When its power is off, a cleaning robot of about 400 kg is pushed by hand from behind, with up to 500 N forward. The handle stands between two upright lugs whose facing sides are 709 mm apart, each with M6 threads at 895 and 975 mm above the floor. On the way up it passes through a 38 mm hole in the top cover on each side, centred 339.5 mm from the middle, where the cover is about 1,080 mm high. Each end is screwed on over an aluminium core, 25.4 mm thick and reaching from 875 to 995 mm above the floor, which keeps the screws from crushing it. An operating console, 456 mm wide, rises to 1,174 mm right under the grip, its key to about 1,180 mm, and a gloved hand must fit between.  One per robot, 60 a year.

A single hoop of round tube gives a wide grip for both hands and needs only sawing, bending and drilling. I take 30 × 2 mm in S235, which is comfortable to hold and slips over the cores.

Pushed at 1,238 mm, it bends most at the upper screws, 263 mm lower: 250 N × 263 mm = 66 Nm in each leg, or 57 MPa. A push at one end could double that and still be safe. The 6.6 mm screw holes run sideways through the tube, close to the neutral axis of this load, so they cost little strength.

The legs stay upright until they are through the cover, then lean inward from a knee at 1,100 mm to the crossbar. That leaves 49 mm for a gloved hand above the console, and 43 mm above its key, which is still enough for gloved fingers. All four bends lie in one plane and share a radius of 60 mm, twice the tube's diameter, so one bending tool makes them all.

The part in build123d (millimetres):

```python
"""Handle."""

import math
from build123d import *

WALL = 3.5  # of the robot's covers, formed ABS
PILLAR_REAR = 332
HANDLE_D, HANDLE_BEND, HANDLE_KNEE, HANDLE_TOP, HANDLE_LOW, HANDLE_SCREWS = 30, 60, 1100, (256, 1238), 870, (895, 975)
NUT_HEAD = 0.6
TUBE = 25
POST_X = 342
STANDOFF_L = 80
POST_Y = (-603.5, PILLAR_REAR - WALL - STANDOFF_L - NUT_HEAD - TUBE / 2)
HANDLE_X, HANDLE_Y = POST_X + (TUBE - HANDLE_D) / 2, POST_Y[1] + (TUBE + HANDLE_D) / 2 + 1


def sin(degrees):
    return math.sin(math.radians(degrees))


def tan(degrees):
    return math.tan(math.radians(degrees))


def outline(corners):
    """A face from corners (u, v) or (u, v, radius)."""
    points, edges, ends = [Vector(c[0], c[1]) for c in corners], [], []
    for k, corner in enumerate(corners):
        p = points[k]
        a, b = (points[k - 1] - p).normalized(), (points[(k + 1) % len(points)] - p).normalized()
        r, half = corner[2] if len(corner) > 2 else 0, a.get_angle(b) / 2
        ends.append((p + a * (r / tan(half)), p + (a + b).normalized() * (r / sin(half) - r), p + b * (r / tan(half))) if r else (p, p, p))
    for k, (start, middle, end) in enumerate(ends):
        if (end - start).length > 1e-6:
            edges.append(Edge.make_three_point_arc(start, middle, end))
        if (ends[(k + 1) % len(ends)][0] - end).length > 1e-6:
            edges.append(Edge.make_line(end, ends[(k + 1) % len(ends)][0]))
    face = Face(Wire(edges))
    return face if face.normal_at().Z > 0 else -face


def both_sides(half):
    """Corners of an outline that is symmetric about u = 0, from those of its right half."""
    return [*half, *[(-c[0], *c[1:]) for c in half[::-1]]]


def disc(d, at=(0, 0)):
    return Face(Wire.make_circle(d / 2, Plane((*at, 0))))


def prism(plane, shape, start, end):
    """A face, or an outline from corners, drawn on the plane and extruded between two heights over it."""
    face = outline(shape) if isinstance(shape, list) else shape.faces()[0]
    return Solid.extrude(plane.offset(start) * face, plane.z_dir * (end - start))


def drill(plane, spots, d, start=-30, end=30):
    """Holes square to the plane, in the piece that is being built."""
    add([prism(plane, disc(d, spot), start, end) for spot in spots], mode=Mode.SUBTRACT)


def grid(us, vs):
    return [(u, v) for u in us for v in vs]


def handle_path():
    """Corners of the handle's centre line, as (x, z)."""
    return both_sides([(HANDLE_X, HANDLE_LOW), (HANDLE_X, HANDLE_KNEE, HANDLE_BEND), (*HANDLE_TOP, HANDLE_BEND)])


plane = Plane.XZ.offset(-HANDLE_Y)
loop = plane * outline(handle_path()).outer_wire()
path = Wire([e for e in loop.edges() if e.center().Z > HANDLE_LOW + 1])
with BuildPart() as handle:
    sweep(Plane.XY.offset(HANDLE_LOW) * (disc(HANDLE_D, (HANDLE_X, HANDLE_Y)) - disc(HANDLE_D - 4, (HANDLE_X, HANDLE_Y))), path)
    drill(Plane.YZ, grid([HANDLE_Y], HANDLE_SCREWS), 6.6, -POST_X - HANDLE_D, POST_X + HANDLE_D)

result = handle.part
```
